The electrics of a test stand live in this housing, behind a sloping steel rail. It fixes to two M4 threads in the rail, 30 mm apart; a leg stands 34.8 mm to the left of their midpoint. Inside goes a board of 46 x 56 mm on four M3 screws at 36 x 46 mm, 5 mm off the floor. Three M12 cable glands face right, away from the leg. A push button with an M7 bush and a switch with an M6 bush share one end and reach 16 mm inside. The other end takes a jack socket whose M6 bush is 5.5 mm long, with a 2 mm nut. A flat lid closes it. Voltage is 12 V, rooms are dry but dusty with mat fibres, and people knock against it. Two are needed a year.

For two a year, pocketing a block of 6061 is simpler than folding and joining sheet, and the walls can each have the thickness they need.

The long walls are 6.35 mm, which gives the M12 glands about four turns of thread and leaves room for the lid's M3 threads in their top edges. The end walls are only 3 mm: with its 2 mm nut the jack's bush can pass no more than 3.5 mm.

Outside it measures 63.5 x 101.6 x 35 mm, so its left side clears the leg by 3 mm. The pocket, 50.8 x 95.6 mm, holds the board with nearly 36 mm of length left at one end for the switches and their wires. Its 7 mm corners let a stout cutter reach the full 30.5 mm depth. The 4.5 mm floor is threaded M3 for the board and has two 4.5 mm holes for the rail's screws.

The model, in FreeCAD:

```python
"""Release box. The origin is the middle of its back, which lies on the rail. X points right, seen from the rail's front, and Y down the slope; the rail's two threads are at y = -26."""

import FreeCAD as App
import Part
from FreeCAD import Vector

PITCH = {3: 0.5, 4: 0.7, 5: 0.8, 6: 1, 8: 1.25, 10: 1.5, 12: 1.5, 16: 1.5, 17: 1}
CORE = {3: 2.5, 4: 3.3, 5: 4.2, 6: 5, 8: 6.8, 10: 8.5, 12: 10.5, 16: 14.5}
CLEAR = {3: 3.4, 4: 4.5, 5: 5.5, 6: 6.6, 8: 8.5}
RUN_OUT = 3  # pitches drilled past a blind thread
BOX_W = 63.5
BOX_L = 101.6
BOX_H = 35
BOX_SIDE = 6.35
BOX_END = 3
BOX_FLOOR = 4.5
BOX_R = 7
BOX_HOLES, LID_THREAD = [(-15, -26), (15, -26)], 8
LID_HOLES = [(sx * (BOX_W - BOX_SIDE) / 2, sy * (BOX_L / 2 - 6)) for sx in (-1, 1) for sy in (-1, 1)]
GLAND_YS, BOX_MID, BUTTON_X, BUTTON_HOLE, SWITCH_X, SWITCH_HOLE = (-23, 0, 23), 21, -11, 7.2, 11, 6.2  # glands for magnet, supply and sensor
JACK_X, JACK_Z = -11, 27  # the trigger's socket, in the lower end
BOARD_Y = 16
BOARD_HOLES = [(sx * 18, sy * 23) for sx in (-1, 1) for sy in (-1, 1)]


def blind_thread(point, d, depth):
    """Down from the point: a thread at its major diameter, and its tap drill's hole."""
    down = Vector(0, 0, -1)
    return [
        Part.makeCylinder(d / 2, depth, point, down),
        Part.makeCylinder(CORE[d] / 2, depth + RUN_OUT * PITCH[d], point, down),
    ]


def rounded_box(width, length, height, radius, z):
    """A box centred on the Z axis, with its upright edges rounded."""
    block = Part.makeBox(width, length, height, Vector(-width / 2, -length / 2, z))
    upright = [e for e in block.Edges if e.BoundBox.ZLength > height / 2]
    return block.makeFillet(radius, upright)


def box_outline():
    return rounded_box(BOX_W, BOX_L, BOX_H, 3, 0)


def box_room():
    return rounded_box(BOX_W - 2 * BOX_SIDE, BOX_L - 2 * BOX_END, BOX_H, BOX_R, BOX_FLOOR)


BOARD_SCREWS = [(x, BOARD_Y + y) for x, y in BOARD_HOLES]

box = box_outline().cut(box_room())

holes = []
for x, y in BOX_HOLES:
    holes.append(Part.makeCylinder(CLEAR[4] / 2, BOX_FLOOR + 2, Vector(x, y, -1)))
for x, y in BOARD_SCREWS:
    holes.append(Part.makeCylinder(3 / 2, BOX_FLOOR + 2, Vector(x, y, -1)))
for x, y in LID_HOLES:
    holes += blind_thread(Vector(x, y, BOX_H), 3, LID_THREAD)
for y in GLAND_YS:
    holes.append(Part.makeCylinder(12 / 2, BOX_SIDE + 1, Vector(BOX_W / 2, y, BOX_MID), Vector(-1, 0, 0)))
for x, d in ((BUTTON_X, BUTTON_HOLE), (SWITCH_X, SWITCH_HOLE)):
    holes.append(Part.makeCylinder(d / 2, BOX_END + 1, Vector(x, -BOX_L / 2, BOX_MID), Vector(0, 1, 0)))
holes.append(Part.makeCylinder(SWITCH_HOLE / 2, BOX_END + 1, Vector(JACK_X, BOX_L / 2, JACK_Z), Vector(0, -1, 0)))

for hole in holes:
    box = box.cut(hole)

result = box
Part.show(result)
```
